Design the shelf that carries a submerged motor inside a cage of three upright rods. Motor and mixing head weigh about 35 kg, with 7 N m of peak torque.

Datum: the motor's axis and the face it stands on. The motor has four M8 tapped holes on a 150 mm circle, at 45, 135, 225 and 315 degrees. Below it hangs a head 132 mm across, which starts right at the datum and so needs room inside. The rods are 16 mm thick, at 84 mm radius, at 0, 120 and 240 degrees, in stainless 304. Two anodes with M8 studs stand at 81 mm radius, at 160 and 340 degrees. An air pipe's bracket needs two M6 threads, 76.5 mm out along the 285 degree line and 13 mm to each side of it. The pipe's elbow leaves room only up to 100 mm radius there.

Always under water, sometimes brackish. 40 a year.

Everything meets in one plane, so a flat ring is enough. It is cut by laser from 6 mm stainless 304, which welds to the rods. Holes near its edges are drilled in a jig.

The 134 mm bore clears the 132 mm head by 1 mm all round. The outside is 190 mm: that closes the metal round the rods' holes and stays 5 mm clear of the air pipe's elbow.

The rods' holes are 16.2 mm, a close fit that sets the rods' places for welding. It doesn't hold them upright: 0.2 mm of play in 6 mm of plate lets them lean by 2 degrees, or 33 mm per metre, so a jig must hold them square to the ring until they are welded. Motor and anodes get 9 mm clearance holes, and the bracket's two holes are tapped M6.

The narrowest section is beside a rod, where 11.8 mm of width is left. A quarter of the motor's weight, 86 N at 61 mm from the rod, bends it with about 75 MPa, well under the steel's yield of some 210 MPa.

CAD program (CadQuery, mm):

```python
"""Mount ring. Its underside lies at z = 0; the motor stands on its top, at z = 6."""

import cadquery as cq
from math import cos, radians, sin

THREAD = {4: (0.7, 3.3, 4.5), 5: (0.8, 4.2, 5.5), 6: (1, 5, 6.6), 8: (1.25, 6.8, 9), 10: (1.5, 8.5, 11), 12: (1.75, 10.2, 13.5)}
ANCHOR_ANGLES = (0, 120, 240)
CAGE_D, RING_T, RING_BORE = 190, 6, 134
ROD_R = 84
ROD_HOLE = 16.2
ANODE_M = 8
ANODE_R = 81
ANODE_ANGLES = (160, 340)
EAR_R = 75
EAR_ANGLES = (45, 135, 225, 315)
TIE_M = 8
PIPE_R = 112
PIPE_ANGLE = 285
CLAMP_M = 6
BRACKET_SCREW_IN = 19
CLAMP_H = 33
CLAMP_Y = 13
BRACKET_R = PIPE_R - CLAMP_H / 2


def polar(r, angle):
    return r * cos(radians(angle)), r * sin(radians(angle))


def circle_of(r, angles):
    return [polar(r, a) for a in angles]


def bracket_screws():
    """Where a pipe bracket is screwed to a ring."""
    x, y = polar(BRACKET_R - BRACKET_SCREW_IN, PIPE_ANGLE)
    dx, dy = polar(CLAMP_Y, PIPE_ANGLE + 90)
    return [(x - dx, y - dy), (x + dx, y + dy)]


ring = (
    cq.Workplane("XY")
    .circle(CAGE_D / 2)
    .circle(RING_BORE / 2)
    .extrude(RING_T)
    .faces(">Z")
    .workplane(origin=(0, 0, 0))
    .pushPoints(circle_of(ROD_R, ANCHOR_ANGLES))
    .hole(ROD_HOLE)
    .pushPoints(circle_of(EAR_R, EAR_ANGLES))
    .hole(THREAD[TIE_M][2])
    .pushPoints(circle_of(ANODE_R, ANODE_ANGLES))
    .hole(THREAD[ANODE_M][2])
    .pushPoints(bracket_screws())
    .hole(CLAMP_M)
)

result = ring
```
